Where a servo's three-core lead leaves its aluminium case, water must stay out and a tug on the lead must not reach the solder joints. The cores are 1.3 mm across and leave side by side through a notch 6.4 mm wide in a 1.7 mm end wall; taking the wall's outer face and the cores' centre line as datum, the notch runs from 2.9 mm below to 1.5 mm above. A bottom cover closes the notch from below: its lip starts 1.0 mm in from the outer face and rises 1.0 mm, and an O-ring runs round that lip in a rebate 0.6 mm wide and 0.4 mm high. The car brings dust, splashes and some oil, and 5,000 servos a year each take one.

It has to seal against metal and cores at once, so it is soft NBR, compression moulded.

The body is 6.7 mm wide in the 6.4 mm notch and 0.3 mm too high for it. Its three holes are 1.2 mm for 1.3 mm cores. Across the width, 0.6 mm of excess is squeezed out of 3.1 mm of rubber, or 19 %.

An inner flange 0.8 mm thick laps the notch by 0.6 mm at the sides and top. With the cores bonded into their holes, a pull on the lead lands on this flange. Outside, a boot 2 mm long tapers at 12 degrees.

The foot is stepped to continue the recess for the lip and the rebate for the O-ring, so the ring crosses the notch on rubber without a gap.

CAD program (build123d, mm):

```python
"""Grommet. Along +X from the outer face of the end wall, about the middle wire. Its foot continues the middle case's recess and seal rebate."""

from build123d import *

CASE_L = 41
SEAM_Z = 4.4
SPIGOT_L = 39
SPIGOT_PLAY = 0.05  # a side
LIP_Z = 5.4
REBATE_W = 0.6
REBATE_H = 0.4
ROOM_END_X = 18.8
LEAD_Z = 7.3
EXIT_W, EXIT_Z = 6.4, 8.8  # the grommet's notch
GROMMET_OVER, GROMMET_HOLE, GROMMET_PITCH = 0.3, 1.2, 1.7  # wider and higher than its notch, and tight on each core: squeezed by 16 to 19 %
BOOT_L, FLANGE_T, FLANGE_LAP = 2, 0.8, 0.6  # the cores are bonded into the grommet, whose inner flange takes a pull on the lead

wall, rim = CASE_L / 2 - ROOM_END_X, (CASE_L - SPIGOT_L) / 2
top, lip, foot = EXIT_Z - LEAD_Z, LIP_Z - LEAD_Z, SEAM_Z - LEAD_Z
inward = (Align.MAX, Align.CENTER, Align.MIN)
with BuildPart() as grommet:
    with BuildSketch(Plane.YZ):
        with Locations((0, (top + foot) / 2)):
            RectangleRounded(EXIT_W + 2 * FLANGE_LAP, top - foot + 2 * FLANGE_LAP, 2 * FLANGE_LAP)
    extrude(amount=BOOT_L, taper=12)
    for depth, z in ((wall, lip), (rim - SPIGOT_PLAY, foot + REBATE_H), (rim - REBATE_W, foot)):
        with Locations((0, 0, z)):
            Box(depth, EXIT_W + GROMMET_OVER, top + GROMMET_OVER - z, align=inward)
    with Locations((-wall, 0, lip)):
        Box(FLANGE_T, EXIT_W + 2 * FLANGE_LAP, top - lip + FLANGE_LAP, align=inward)
    with BuildSketch(Plane.YZ):
        with GridLocations(GROMMET_PITCH, 0, 3, 1):
            Circle(GROMMET_HOLE / 2)
    extrude(amount=2 * BOOT_L, both=True, mode=Mode.SUBTRACT)

result = grommet.part
```
